The connecting rod that works a palletizing robot's forearm also carries a counterweight in two halves, and this is the near half: at least 40 kg that moves with the end of a 410 mm crank and eases its motor. It seats on bosses 60 mm from the rod's middle plane, and two M16 × 200 screws come through the far half and the rod, reach 30 mm past that seat, and stand at 488 and 640 mm along the rod from its crank eye, 104 and 100 mm above the line between the eyes. The arm swings and stops hard all day in a dusty hall; the builder has an iron foundry, and 120 are needed a year.

Dead weight should be cheap, so it is grey iron, sand-cast, and the only machining is two tapped holes. They are 36 mm deep for the 30 mm of screw, nearly two diameters of thread.

A solid block of this outline, about 300 × 325 × 126 mm, would weigh some 64 kg, but its middle would freeze last and shrink into a hidden cavity. I core it from the rod's side instead, leaving a 44 mm outer wall and a 42 mm rib across the hollow. That still gives about 48 kg, or 48 · 9.81 · 0.41 = 193 N m at the crank when it lies level.

The hollow faces the rod, so the outside stays plain and sheds dust. It stops above the two screws, which therefore thread into solid iron. The sides draft by 1.5° away from the seat, where the mould parts, and the outer rim is rounded by 12 mm.

The part in build123d (millimetres):

```python
"""Near weight."""

import math
from collections import namedtuple
from functools import cache
from build123d import *

DRAFT = math.tan(math.radians(1.5))
PITCH = {3: 0.5, 4: 0.7, 5: 0.8, 6: 1, 8: 1.25, 10: 1.5, 12: 1.75, 16: 2, 20: 2.5, 24: 3}
TAP_DRILL = {3: 2.5, 4: 3.3, 5: 4.2, 6: 5, 8: 6.8, 10: 8.5, 12: 10.2, 16: 14, 20: 17.5, 24: 21}
X = Vector(1, 0, 0)
Y = Vector(0, 1, 0)
Eye = namedtuple("Eye", "x y r")  # a circle that an outline wraps


def at(point, out, x=None):
    """A place whose z points out."""
    out = Vector(out)
    return Location(Plane(Vector(point), x_dir=x if x is not None else (Y if abs(out.X) > 0.99 else X - out * out.X), z_dir=out))


def on_y(y, spots, way=1):
    return [at((x, y, z), Y * way) for x, z in spots]


def oblong(u0, u1, v0, v1, r=0):
    return [(u0, v0, r), (u1, v0, r), (u1, v1, r), (u0, v1, r)]


def side(y):
    """The plane of a side outline: x along the link, z up."""
    return Plane.XZ.offset(-y)


ROD_SEAT_Y, WEIGHT_SCREWS = 60, ((488, 104), (640, 100))
NEAR_WEIGHT = [(646, 398, 30), (463, 300, 20), (424, 168, 30), (462, 75, 30), (500, 67, 30), (611, 83, 30), (724, 56, 20), (725, 220, 40)]
NEAR_WEIGHT_T = 126
WEIGHT_WALL, WEIGHT_RIB = 44, oblong(556, 598, 0, 400)
NEAR_POCKET = [(628, 343, 10), (497, 274, 10), (466, 171, 12), (484, 128, 6), (510, 126, 14), (520, 112, 6), (604, 123, 20), (660, 122, 10), (684, 102, 4), (684, 210, 16)]


def tangents(circles):
    """The straight runs round circles (x, y, r), counter-clockwise; r is negative in a hollow."""
    runs = []
    for (x0, y0, r0), (x1, y1, r1) in zip(circles, circles[1:] + circles[:1]):
        way = math.atan2(y1 - y0, x1 - x0) - math.asin((r1 - r0) / math.hypot(x1 - x0, y1 - y0))
        out = Vector(math.sin(way), -math.cos(way))
        runs.append((Vector(x0, y0) + out * r0, Vector(x1, y1) + out * r1))
    return runs


def outline(corners, plane=Plane.XY, inset=0):
    """A face from corners (x, y) or (x, y, radius) and eyes."""
    if sum(a[0] * b[1] - a[1] * b[0] for a, b in zip(corners, [*corners[1:], corners[0]])) < 0:
        corners = corners[::-1]
    runs = tangents([tuple(c) if isinstance(c, Eye) else (c[0], c[1], 0) for c in corners])
    circles = []
    for k, c in enumerate(corners):
        a, b = ((end - start).normalized() for start, end in (runs[k - 1], runs[k]))
        r = math.copysign(c[2], a.cross(b).Z) if len(c) > 2 else 0
        centre = Vector(c[0], c[1]) + Vector(-a.Y - b.Y, a.X + b.X) * ((r or inset) / (1 + a.dot(b) + 1e-12))
        circles.append((c.x, c.y, c.r - inset) if isinstance(c, Eye) else (centre.X, centre.Y, r - inset if r else 0))
    runs, edges = tangents(circles), []
    for k, (x, y, r) in enumerate(circles):
        if r:
            edges.append(Edge.make_tangent_arc(runs[k - 1][1], runs[k - 1][1] - runs[k - 1][0], runs[k][0]))
        edges.append(Edge.make_line(*runs[k]))
    return Face(Wire(edges)).moved(Location(plane))


def slab(corners, y0, y1, inset=0):
    """A side outline, from y0 to y1."""
    return Solid.extrude(outline(corners, side(y0), inset), Y * (y1 - y0))


def drafted(corners, ys, parting=0, edge=0, plane=side):
    """An outline that shrinks by the draft away from its parting; edge rounds the end furthest from there."""
    solid = Solid.make_loft([outline(corners, plane(y), DRAFT * abs(y - parting)).outer_wire() for y in ys], ruled=True)
    far = plane(max(ys, key=lambda y: abs(y - parting)))
    return solid.fillet(edge, [e for e in solid.edges() if all(abs(far.to_local_coords(e @ t).Z) < 1e-4 for t in (0, 1))]) if edge else solid


def revolved(profile, place=Location()):
    """A round body from corners (radius, z) or (radius, z, rounding)."""
    section = outline(profile, Plane.XZ) if any(len(c) > 2 for c in profile) else Face(Wire.make_polygon([(r, 0, z) for r, z in profile]))
    return Solid.revolve(section, 360, Axis.Z).moved(place)


def cut(places, *steps, lead=0):
    """Holes of steps (diameter, depth), down from each place."""
    profile, top = [(0, 0)], 0
    for d, depth in steps:
        profile += [(d / 2 + lead, 0), (d / 2, -lead)] if lead and not top else [(d / 2, -top)]
        profile.append((d / 2, -depth))
        top = depth
    add([revolved(profile + [(0, -top)], place) for place in places], mode=Mode.SUBTRACT)


def tapped(places, m, depth=None):
    depth = depth or 2 * m
    cut(places, (m, depth), (TAP_DRILL[m], depth + 3 * PITCH[m]))


@cache
def near_weight_shell():
    with BuildPart() as part:
        add(drafted(NEAR_WEIGHT, (-ROD_SEAT_Y, -ROD_SEAT_Y - NEAR_WEIGHT_T), -ROD_SEAT_Y, 12))
    return part.part


def near_weight_room():
    return slab(NEAR_POCKET, WEIGHT_WALL - ROD_SEAT_Y - NEAR_WEIGHT_T, 0) - slab(WEIGHT_RIB, -ROD_SEAT_Y - NEAR_WEIGHT_T, -ROD_SEAT_Y)


with BuildPart() as part:
    add(near_weight_shell())
    add(near_weight_room(), mode=Mode.SUBTRACT)
    tapped(on_y(-ROD_SEAT_Y, WEIGHT_SCREWS), 16, 36)

result = part.part
```
